Fixed body of a flat hip drive, one pattern for left and right. Distances run outward from the body-side plane, on the hip axis.

- Stator: 61 mm bore, at 13 to 19 mm. Rotor: 87 mm outside.
- Ring gear: 58 mm outside, at 16 to 21; three 2 mm pins on a 58.6 mm circle take its torque.
- Output bearings 30 x 42 x 7, starting at 25.5 and 33.7.
- End plate: 88.6 mm spigot at 6 mm; six M2 screws and two 2.5 mm dowels on a 92.8 mm circle.
- Fore-and-aft hinge pin 62 mm above the axis, 18 mm out, in two 8 mm bushes between lugs 26 mm apart. The lugs' flat undersides, 6.5 mm below the pin, stop the swing at 25 degrees out and 10 in.
- Two 5 mm stop posts at 34.5 mm radius, 29 degrees behind and 161 ahead of straight down; 1.4 kN each.
- Outer cover on three M3 screws, sensor board on two M2.
- Three cables leave upward.
- 80 a year.

Stator, gear and bearings must share one axis, so I put all their seats in one piece of 6061 and mill them in one set-up from the motor's side, the outer bearing's seat with an undercutting tool. Bolted rings would add their errors.

The drum is 92 mm outside and 88.6 inside, which leaves 0.8 mm round the rotor. A hollow boss takes the stator outside and the ring gear inside. Only 1.5 mm of wall remains between them, so both are bonded, not pressed. A 1.2 mm rib between the two bearing seats locates both bearings.

Each stop post stands in a 9 mm boss, tied to the bearing boss by a 5 mm web. I cut four such bosses, two for each hand, so one pattern serves both sides.

The neck narrows to 23.8 mm between the lugs, which leaves room for the bushes' flanges. Its shoulders are sloped like a roof, so a lug lands flat at either end of the swing. A 12 mm slot lets the cables out.

CAD program (FreeCAD, mm):

```python
"""Housing. Drum, stator boss, bearing boss and neck in one"""

import math
import FreeCAD as App
import Part
from FreeCAD import Vector

SIDES = LEFT, RIGHT = -1, 1  # in this part's axes the wearer faces -x on the left, +x on the right
HINGE_RISE = 62  # side hinge above the hip axis
HINGE_A = 18  # side hinge, out from the actuator's body side
LINK_LEAD = 26  # degrees by which the driven arm points ahead of the thigh
FLEXION = 110
EXTENSION = 30
ABDUCTION = 25
ADDUCTION = 10
LEAD_IN = 0.3
NECK_W = 38
HOUSING_BORE, HOUSING_OD, HOUSING_FROM, FRONT_FROM, FRONT_TO = 88.6, 92, 6, 24, 26
LID_SCREWS = 6
LID_PCD = 92.8
LID_BOSS_R = 2.1
LID_TAP = 6
GUIDE_D, GUIDE_L, GUIDE_TURNS, GUIDE_PLAY, GUIDE_LEAD = 2.5, 12, (15, 195), 0.1, 0.2  # two dowels lead the rotor in before its magnets reach the stator
STATOR_SEAT, STATOR_SHOULDER, RING_SEAT, RING_CLEAR = 61, 63, 58, 55
OUT_BEARING = (30, 42, 7)
OUT_BEARING_Z, OUT_RIB_T, OUT_RIB_BORE, OUT_BOSS_D, OUT_BOSS_TO = 25.5, 1.2, 39, 47, 40.2
OUT_BEARING_2_Z = OUT_BEARING_Z + OUT_BEARING[2] + OUT_RIB_T
NECK_FROM, KNUCKLE_W, KNUCKLE_TOP, CABLE_SLOT, CABLE_FROM, CABLE_FLOOR = 10, 23.8, 7, 12, 34, 16
STOP_R, STOP_BOSS_D, STOP_BOSS_TO, STOP_WEB = 34.5, 9, 32.5, 5
POST_D = 5
POST_HEAD = 7
CASE_SCREW_TURNS = (135, 200, 270)
CASE_BOSS_D = 7
CASE_BOSS_TO = 29.5
SENSOR_Z = 27.3
SENSOR_SCREWS = [(31, -12), (31, 12)]
STACK = 6
STACK_Z = 13
PLATE_FROM = 4.4
GEAR_Z = 16
GEAR_W = 5
RING_PIN_D = 2
RING_PIN_R = 29.3
BOND = 0.05
TONGUE_W = 20
BUFFER_PROUD = 1
BUFFER_FACE = TONGUE_W / 2 + BUFFER_PROUD
STOP_CLEAR = math.degrees(math.asin((BUFFER_FACE + POST_HEAD / 2) / STOP_R))
STOP_ANGLES = (LINK_LEAD - EXTENSION - STOP_CLEAR, LINK_LEAD + FLEXION + STOP_CLEAR)  # forward from straight down
BUSH_SEAT = 7.98
LUG_DOWN = 6.5


def polar(r, degrees, centre=(0, 0)):
    return (centre[0] + r * math.cos(math.radians(degrees)), centre[1] + r * math.sin(math.radians(degrees)))


def rod(d, z0, z1, at=(0, 0)):
    """A cylinder along z, from z0 to z1."""
    return Part.makeCylinder(d / 2, abs(z1 - z0), Vector(at[0], at[1], min(z0, z1)))


def mouth(d, z, way, size=LEAD_IN, at=(0, 0)):
    """The lead-in of a bore that opens at z toward way."""
    radii = (d / 2, d / 2 + size)[::way]
    return Part.makeCone(*radii, size, Vector(at[0], at[1], min(z, z - way * size)))


def drilled(d, z0, z1, at):
    """A blind hole from z0 to z1, with the drill's point."""
    way, point = 1 if z1 > z0 else -1, d / 2 * math.tan(math.radians(20))
    tip = Part.makeCone(*(d / 2, 0)[::way], point, Vector(at[0], at[1], min(z1, z1 + way * point)))
    return [rod(d, z0, z1, at), tip]


def broken(points):
    """The outline with a chamfer at each corner that has a third number."""
    out = []
    for k, p in enumerate(points):
        for q in (points[k - 1], points[(k + 1) % len(points)]) if len(p) > 2 else (None,):
            f = p[2] / math.dist(p[:2], q[:2]) if q else 0
            out.append((p[0] + f * (q[0] - p[0]), p[1] + f * (q[1] - p[1])) if q else p)
    return out


def polygon(points):
    """A face with straight sides through the points."""
    return Part.Face(Part.makePolygon([*points, points[0]]))


def turned(points):
    face = polygon([Vector(r, 0, z) for r, z in broken(points)])
    return face.revolve(Vector(0, 0, 0), Vector(0, 0, 1), 360)


def arc(r, start, end, centre=(0, 0)):
    """Start, middle and end of an arc in XY."""
    return [Vector(*polar(r, turn, centre), 0) for turn in (start, (start + end) / 2, end)]


def outline(pieces):
    """A face in XY through arcs and single points, with straight lines between them."""
    edges = []
    for k, piece in enumerate(pieces):
        last = pieces[k - 1][-1]
        if last.distanceToPoint(piece[0]) > 1e-6:
            edges.append(Part.LineSegment(last, piece[0]).toShape())
        if len(piece) == 3:
            edges.append(Part.Arc(*piece).toShape())
    return Part.Face(Part.Wire(edges))


def raised(face, z0, z1):
    """A face in XY made solid from z0 to z1."""
    return face.extrude(Vector(0, 0, z1 - z0)).translated(Vector(0, 0, z0))


SHOULDER_RIDGE = polar(LUG_DOWN / math.cos(math.radians((ABDUCTION + ADDUCTION) / 2)), 180 + (ABDUCTION - ADDUCTION) / 2, (HINGE_RISE, HINGE_A))  # y, z
SHOULDER_SLOPES = [polar(12, -ADDUCTION - 90, SHOULDER_RIDGE), SHOULDER_RIDGE, polar(12, ABDUCTION + 90, SHOULDER_RIDGE)]
LID_TURNS = [90 + 360 * k / LID_SCREWS for k in range(LID_SCREWS)]
LID_PLACES, GUIDE_PLACES = ([polar(LID_PCD / 2, turn) for turn in turns] for turns in (LID_TURNS, GUIDE_TURNS))
GUIDE_HOLE = GUIDE_D + GUIDE_PLAY
GUIDE_HOLE_TO = PLATE_FROM + GUIDE_L + 0.6
CASE_SCREWS = [polar(STOP_R, turn) for turn in CASE_SCREW_TURNS]
MILL_R = 3.2


def stop_places(side):
    """Where the stop posts stand on that side; the other side's holes stay empty."""
    return [polar(STOP_R, side * angle - 90) for angle in STOP_ANGLES]


def stop_bosses():
    """The bearings' boss, with a web out to the boss of each stop post."""
    hub, boss = OUT_BOSS_D / 2, STOP_BOSS_D / 2
    hub_turn = math.degrees(math.asin((STOP_WEB / 2 + MILL_R) / (hub + MILL_R)))
    boss_turn = math.degrees(math.asin((STOP_WEB / 2 + MILL_R) / (boss + MILL_R)))
    turns = sorted((side * angle - 90) % 360 for side in SIDES for angle in STOP_ANGLES)
    pieces, reached = [], turns[-1] + hub_turn - 360
    for turn in turns:
        centre = polar(STOP_R, turn)
        pieces += [
            arc(hub, reached, turn - hub_turn),
            arc(MILL_R, turn - hub_turn + 180, turn + 90, polar(hub + MILL_R, turn - hub_turn)),
            arc(MILL_R, turn + 90, turn + boss_turn, polar(boss + MILL_R, turn + boss_turn - 180, centre)),
            arc(boss, turn + boss_turn - 180, turn + 180 - boss_turn, centre),
            arc(MILL_R, turn - boss_turn, turn - 90, polar(boss + MILL_R, turn + 180 - boss_turn, centre)),
            arc(MILL_R, turn - 90, turn + hub_turn - 180, polar(hub + MILL_R, turn + hub_turn)),
        ]
        reached = turn + hub_turn
    return outline(pieces)


def housing_outline(neck):
    """The drum with its bosses for screws and dowels, with or without its neck."""
    drum, pitch = HOUSING_OD / 2, LID_PCD / 2
    mill = drum + MILL_R  # the corner radii's centres, from the axis
    drum_turn = math.degrees(math.acos((mill**2 + pitch**2 - (LID_BOSS_R + MILL_R)**2) / (2 * mill * pitch)))
    x, y = polar(mill, drum_turn)
    boss_turn = math.degrees(math.atan2(y, x - pitch))
    turns = sorted(turn % 360 for turn in (*LID_TURNS, *GUIDE_TURNS))
    pieces, reached = [], turns[-1] + drum_turn - 360
    for turn in turns:
        if neck and turn == 90:
            half, shoulder, top = (NECK_W - 0.4) / 2, SHOULDER_RIDGE[0] + 0.5, HINGE_RISE + KNUCKLE_TOP
            neck_turn = math.degrees(math.acos((half + MILL_R) / mill))
            right = [(half, shoulder), (KNUCKLE_W / 2, shoulder), (KNUCKLE_W / 2, top), (CABLE_SLOT / 2, top)]
            pieces += [
                arc(drum, reached, neck_turn),
                arc(MILL_R, neck_turn + 180, 180, polar(mill, neck_turn)),
                *[[Vector(px, py, 0)] for px, py in right],
                arc(CABLE_SLOT / 2, 0, -180, (0, top - 26 / 2)),
                *[[Vector(-px, py, 0)] for px, py in reversed(right)],
                arc(MILL_R, 0, -neck_turn, polar(mill, 180 - neck_turn)),
            ]
            reached = 180 - neck_turn
        else:
            pieces += [
                arc(drum, reached, turn - drum_turn),
                arc(MILL_R, turn - drum_turn + 180, turn - boss_turn + 180, polar(mill, turn - drum_turn)),
                arc(LID_BOSS_R, turn - boss_turn, turn + boss_turn, polar(pitch, turn)),
                arc(MILL_R, turn + boss_turn - 180, turn + drum_turn - 180, polar(mill, turn + drum_turn)),
            ]
            reached = turn + drum_turn
    return outline(pieces)


RING_PINS = [polar(RING_PIN_R, 90 + 360 * k / 3) for k in range(3)]  # they stand in the housing and reach 1.5 mm into notches in the ring's end; they take its torque
RING_PIN_SEAT = RING_PIN_D + BOND
RING_PIN_Z = STACK_Z + STACK + 0.5

housing = raised(housing_outline(False), HOUSING_FROM, NECK_FROM)
housing = housing.fuse(raised(housing_outline(True), NECK_FROM, FRONT_TO)).removeSplitter()
for way in (-1, 1):
    points = [*SHOULDER_SLOPES, (HINGE_RISE, FRONT_TO + 3), (HINGE_RISE, NECK_FROM - 5)]
    shoulder = polygon([Vector(way * KNUCKLE_W / 2, y, z) for y, z in points])
    housing = housing.cut(shoulder.extrude(Vector(way * NECK_W / 2, 0, 0)))
housing = housing.cut(rod(HOUSING_BORE, HOUSING_FROM, FRONT_FROM))
housing = housing.cut(mouth(HOUSING_BORE, HOUSING_FROM, -1))

seat, bore = (STATOR_SEAT - BOND) / 2, OUT_BEARING[1] / 2
stator_boss = turned([(RING_SEAT / 2, STACK_Z, LEAD_IN), (seat, STACK_Z, LEAD_IN), (seat, STACK_Z + STACK), (STATOR_SHOULDER / 2, STACK_Z + STACK), (STATOR_SHOULDER / 2, FRONT_FROM),
                      (RING_CLEAR / 2, FRONT_FROM), (RING_CLEAR / 2, GEAR_Z + GEAR_W), (RING_SEAT / 2, GEAR_Z + GEAR_W)])
bosses = [stator_boss, raised(stop_bosses(), FRONT_TO, STOP_BOSS_TO), rod(OUT_BOSS_D, STOP_BOSS_TO, OUT_BOSS_TO)]
bosses += [rod(CASE_BOSS_D, FRONT_TO, CASE_BOSS_TO, place) for place in CASE_SCREWS]
bosses += [rod(5, FRONT_TO, SENSOR_Z, place) for place in SENSOR_SCREWS]
for boss in bosses:
    housing = housing.fuse(boss)
housing = housing.removeSplitter()

holes = [
    rod(2 * bore, FRONT_FROM, OUT_BEARING_2_Z - OUT_RIB_T),  # the rib between the two seats locates the bearings both ways
    rod(2 * bore, OUT_BEARING_2_Z, OUT_BOSS_TO),
    rod(OUT_RIB_BORE, FRONT_FROM, OUT_BOSS_TO),
    mouth(2 * bore, FRONT_FROM, -1),
    mouth(2 * bore, OUT_BOSS_TO, 1),
]
for place in stop_places(LEFT) + stop_places(RIGHT):
    holes += [rod(POST_D, FRONT_FROM, STOP_BOSS_TO, place), mouth(POST_D, STOP_BOSS_TO, 1, at=place)]
holes += [rod(3, FRONT_FROM, CASE_BOSS_TO, place) for place in CASE_SCREWS]
holes += [rod(2, FRONT_FROM - 0.5, SENSOR_Z, place) for place in SENSOR_SCREWS]
holes += [rod(2, HOUSING_FROM, HOUSING_FROM + LID_TAP, place) for place in LID_PLACES]
for place in GUIDE_PLACES:
    holes += drilled(GUIDE_HOLE, HOUSING_FROM, GUIDE_HOLE_TO, place)
    holes.append(mouth(GUIDE_HOLE, HOUSING_FROM, -1, GUIDE_LEAD, place))
for place in RING_PINS:
    holes += drilled(RING_PIN_SEAT, FRONT_TO, RING_PIN_Z - 0.3, place)

# the harness leaves through the neck
cable = outline([
    arc(CABLE_SLOT / 2, 180, 360, (0, CABLE_FROM + CABLE_SLOT / 2)),
    [Vector(CABLE_SLOT / 2, CABLE_FROM + 40, 0)],
    [Vector(-CABLE_SLOT / 2, CABLE_FROM + 40, 0)],
])
holes.append(raised(cable, CABLE_FLOOR, CABLE_FLOOR + FRONT_TO))

hinge = App.Placement(Vector(0, HINGE_RISE, HINGE_A), App.Rotation(Vector(0, 1, 0), 90)).toMatrix()
holes.append(rod(BUSH_SEAT, -KNUCKLE_W / 2, KNUCKLE_W / 2).transformed(hinge))
for way in (-1, 1):
    holes.append(mouth(BUSH_SEAT, way * KNUCKLE_W / 2, way).transformed(hinge))

for hole in holes:
    housing = housing.cut(hole)

result = housing.removeSplitter()
Part.show(result)
```
